- Holds the upper pivot of a cabinet door, in front of the cabinet's top sheet.
- Datum: the pivot axis, and the upper face of the top sheet.
- The pivot is a 6 mm spigot that turns freely. It rises to 4 mm above the datum face, and its 11 mm collar stops 1 mm below that face.
- The top sheet begins 24 mm behind the axis. It is 0.8 mm thick and lies on a 0.8 mm flange.
- Room: 10.5 mm to one side of the axis and 8.4 mm to the other; 8 mm in front; 83 mm behind; 11 mm upward.
- Load: about 20 N sideways or forwards from the hanging door.
- Needed: 3,000 a year, left and right. Outdoors.

This is a flat strip that lies on the top sheet and reaches forward over the pivot. The narrow slot beside the axis sets its width: 16 mm, centred on the axis, leaves 0.4 mm on the tight side. It runs from 7 mm in front of the axis to 81 mm behind.

Two M4 screws, 37 and 73 mm behind the axis, pass through the top sheet into the flange below. With 20 N at the pin, the front screw takes about 41 N and the rear one 21 N. The pin's hole is 6.3 mm, so the spigot turns with a little play.

I laser cut it from 2 mm 430 stainless, with 4 mm corner radii, and tumble it to take off the burrs. It has no bends and is symmetrical, so the same piece fits both doors.

The model, in CadQuery:

```python
"""Hinge bracket.

The pivot axis stands at x = 0, y = 17, and +Y points to the rear.
The upper face of the top sheet is at z = 652.
"""

import cadquery as cq

PLATE = 2.0
CLEAR = 4.8
FLOOR = 118
FACE = 9
GAP = 3
TOP_GAP = 4
DOOR_Z = FLOOR + GAP
DOOR_H = 527
PIN_D, PIN_Y = 6, 8
HINGE_Y = FACE + PIN_Y
CART_TOP = DOOR_Z + DOOR_H + TOP_GAP

HINGE_SCREWS = [(0, 54), (0, 90)]

bracket = (
    cq.Workplane("XY", origin=(0, 0, CART_TOP))
    .center(0, 54)
    .rect(16, 88)
    .extrude(PLATE)
    .edges("|Z")
    .fillet(4)
    .faces(">Z")
    .workplane(origin=(0, 0, 0))
    .pushPoints(HINGE_SCREWS)
    .hole(CLEAR)
    .pushPoints([(0, HINGE_Y)])
    .hole(PIN_D + 0.3)
)

result = bracket
```
